Frame of a 500 mm belt axis: it carries the ball rail, hides the belt and is bolted to the customer's machine. Heights count from its base, widths from its middle.

- Rail 842 long, 23 wide, foot at 31.5; 14 M6 screws, 60 apart, reach 9 below it.
- Ball blocks 48 wide, top at 71.5; the slide's neck, 54 wide, leaves upward.
- The belt, 40 wide, returns at 17.5 to 21.5.
- A cover strip 68 wide lies on top at 76, over magnetic strips 5 x 1.5 at ±32.5.
- End housings, 846 apart, cover the end faces. Each has two M8 screws at ±31, height 13.5, reaching in 18.4, and two 5 mm dowels at ±51, height 5, reaching in 7.
- Series 8 nuts: base rows 40 apart, one row per flank at 19.5. Type 8 switches on both upper sides.
- Loads: 6,890 N vertical, 5,500 N sideways.
- Width up to 120; 2,000 a year.

Nearly every interface runs the full length, so one extruded section in 6063-T6 provides them; only the rail's seat, the ends and the threads are machined.

The channel is 64 wide and leaves 8 mm beside the blocks. It narrows to a 56 mm mouth, 1 mm clear of the neck on each side. The belt returns through a closed passage of 46 x 7. Between passage and rail stands a 9 mm web, which gives the M6 screws 1.5 diameters of thread. Shoulders 3 mm high and 23.2 apart locate the rail.

The housings close the slots' ends, so nuts must enter from the front. Behind their 8.2 mm mouths the slots are therefore 20 wide and 12.3 deep, room enough to roll a nut in. The M8 holes are cored in the section and only need tapping, 23 deep. Closed chambers take out weight where no interface lies.

The part in FreeCAD (millimetres):

```python
"""Profile."""

import math

import FreeCAD as App
import Part
from FreeCAD import Vector

CORE = {4: 3.3, 5: 4.2, 6: 5, 8: 6.8}
DRILL_POINT = 140
PROFILE_L, PROFILE_W, PROFILE_H = 846, 116, 76
PROFILE_TOP_W, SHOULDER_Z = 95, 54
MOUTH_W, LIP_Z = 56, 72  # opening under the cover strip
CHANNEL_W, CHANNEL_Z = 64, 30
PASSAGE_W, PASSAGE_Z = 46, (15.5, 22.5)  # way of the returning belt
NUT_SLOT = [(4.1, 0), (4.1, 4.5), (10, 4.5), (10, 7.5), (5.2, 12.3)]  # half width and depth of a series 8 groove; its nuts roll in from the front
SIDE_SLOT_Z = 19.5
BASE_SLOT_PITCH = 40
SENSOR_SLOT = [(2.6, 0), (2.6, 1.3), (3.25, 1.7), (3.25, 4.8)]  # half width and depth of a slot for type 8 switches
SENSOR_SLOTS_AT = (5.7, 15.2)  # down the shoulder from its top edge
CHAMBERS = [  # hollows of one half
    [(35.5, 33), (53.5, 33), (53.5, 52), (49, 55.5), (40.5, 73), (35.5, 73)],
    [(32.5, 2.5), (45.5, 2.5), (45.5, 11), (43, 14), (43, 28), (35, 28), (35, 20), (38, 16), (38, 9), (32.5, 6.5)],
]
BASE_CHAMBER_W, BASE_CHAMBER_Z = 15, (2.5, 12.5)
PORT_THREAD, PORT_BOSS_D = 23, 12.5
MAGNET_W, MAGNET_T, MAGNET_Y = 5, 1.5, 32.5
RAIL_W = 23
RAIL_Z, RAIL_BED_W = 31.5, 32
SHOULDER_H, SHOULDER_PLAY = 3, 0.2  # the rail lies between shoulders, pushed against one
RAIL_PITCH, RAIL_HOLES = 60, 14
TIE_Y = 31
TIE_Z = 13.5
DOWEL_D, DOWEL_L, DOWEL_Y, DOWEL_Z, DOWEL_IN, DOWEL_PLAY = 5, 16, 51, 5, 9, 0.1
RAIL_HOLE_X = [(k - (RAIL_HOLES - 1) / 2) * RAIL_PITCH for k in range(RAIL_HOLES)]
SIDES = (1, -1)
X = Vector(1, 0, 0)


def point_length(d):
    return d / 2 / math.tan(math.radians(DRILL_POINT / 2))


def drilled(at, into, d, depth, lead):
    """The room of a blind hole."""
    r = d / 2
    mouth = Part.makeCone(r + lead, r, lead, at, into)
    bore = Part.makeCylinder(r, depth - lead, at + into * lead, into)
    point = Part.makeCone(r, 0, point_length(d), at + into * depth, into)
    return mouth.multiFuse([bore, point])


def tapped(at, into, m, thread):
    """The room of a thread with its countersink, in a port that has its core hole."""
    mouth = Part.makeCone(m / 2 + 0.2, m / 2, 0.2, at, into)
    return mouth.fuse(Part.makeCylinder(m / 2, thread - 0.2, at + into * 0.2, into))


def both_halves(half):
    """The corners of an outline that is symmetric about its first coordinate's zero."""
    return half + [(-u, v) for u, v in reversed(half)]


def slot_outline(half):
    """A slot that opens upward at the origin."""
    return both_halves([(half[0][0], 1)] + [(w, -depth) for w, depth in half[1:]])[::-1]


def bar(outline):
    """A body as long as the profile from (y, z) corners."""
    points = [Vector(-PROFILE_L / 2, y, z) for y, z in outline]
    return Part.Face(Part.makePolygon(points + points[:1])).extrude(X * PROFILE_L)


def long_edges(shape):
    return [e for e in shape.Edges if abs(e.Length - PROFILE_L) < 0.01]


def rounded_bar(outline, r):
    body = bar(outline)
    return body.makeFillet(r, long_edges(body))


def slot(half, y, z, angle):
    """The room of a slot whose mouth is turned by the angle from upward."""
    return bar(slot_outline(half)).rotated(Vector(0, 0, 0), X, angle).translated(Vector(0, y, z))


def port(d):
    return Part.makeCylinder(d / 2, PROFILE_L, Vector(-PROFILE_L / 2, TIE_Y, TIE_Z), X)


def profile_body():
    seat, ridge = (RAIL_W + SHOULDER_PLAY) / 2, RAIL_Z + SHOULDER_H
    run, fall = (PROFILE_W - PROFILE_TOP_W) / 2, PROFILE_H - SHOULDER_Z
    slope = math.atan2(fall, run)
    half = bar([(0, 0), (PROFILE_W / 2, 0), (PROFILE_W / 2, SHOULDER_Z), (PROFILE_TOP_W / 2, PROFILE_H), (MOUTH_W / 2, PROFILE_H),
                (MOUTH_W / 2, LIP_Z), (CHANNEL_W / 2, LIP_Z - 1), (CHANNEL_W / 2, CHANNEL_Z + 3), (CHANNEL_W / 2 - 3, CHANNEL_Z),
                (RAIL_BED_W / 2 + 1, CHANNEL_Z), (RAIL_BED_W / 2, ridge), (seat, ridge), (seat, RAIL_Z), (0, RAIL_Z)])
    # the wall of the screw port stands into the base slot, on the side that a nut doesn't roll over
    half = half.cut(slot(NUT_SLOT, BASE_SLOT_PITCH / 2, 0, 180).cut(port(PORT_BOSS_D)))
    half = half.cut(slot(NUT_SLOT, PROFILE_W / 2, SIDE_SLOT_Z, -90))
    for s in SENSOR_SLOTS_AT:
        half = half.cut(slot(SENSOR_SLOT, PROFILE_TOP_W / 2 + s * math.cos(slope), PROFILE_H - s * math.sin(slope), -math.degrees(slope)))
    half = half.makeFillet(0.4, [e for e in long_edges(half) if e.CenterOfMass.y > 0.01 and abs(e.CenterOfMass.y - seat) > 0.01])

    half = half.cut(Part.makeBox(PROFILE_L, MAGNET_W + 0.2, 2 * MAGNET_T,
                                 Vector(-PROFILE_L / 2, MAGNET_Y - (MAGNET_W + 0.2) / 2, PROFILE_H - MAGNET_T)))
    for chamber in CHAMBERS:
        half = half.cut(rounded_bar(chamber, 1.2))
    half = half.cut(port(CORE[8]))  # screw port

    body = half.fuse(half.mirror(Vector(0, 0, 0), Vector(0, 1, 0))).removeSplitter()
    for width, (low, high) in (PASSAGE_W, PASSAGE_Z), (BASE_CHAMBER_W, BASE_CHAMBER_Z):
        body = body.cut(rounded_bar([(-width / 2, low), (width / 2, low), (width / 2, high), (-width / 2, high)], 1.5))
    return body


profile = profile_body()
for x in RAIL_HOLE_X:
    profile = profile.cut(Part.makeCylinder(3, RAIL_Z - PASSAGE_Z[1], Vector(x, 0, PASSAGE_Z[1])))
for end in SIDES:
    for side in SIDES:
        profile = profile.cut(tapped(Vector(end * PROFILE_L / 2, side * TIE_Y, TIE_Z), X * -end, 8, PORT_THREAD))
        profile = profile.cut(drilled(Vector(end * PROFILE_L / 2, side * DOWEL_Y, DOWEL_Z), X * -end,
                                      DOWEL_D + DOWEL_PLAY, DOWEL_L - DOWEL_IN + 1, 0.3))

result = profile.removeSplitter()
Part.show(result)
```
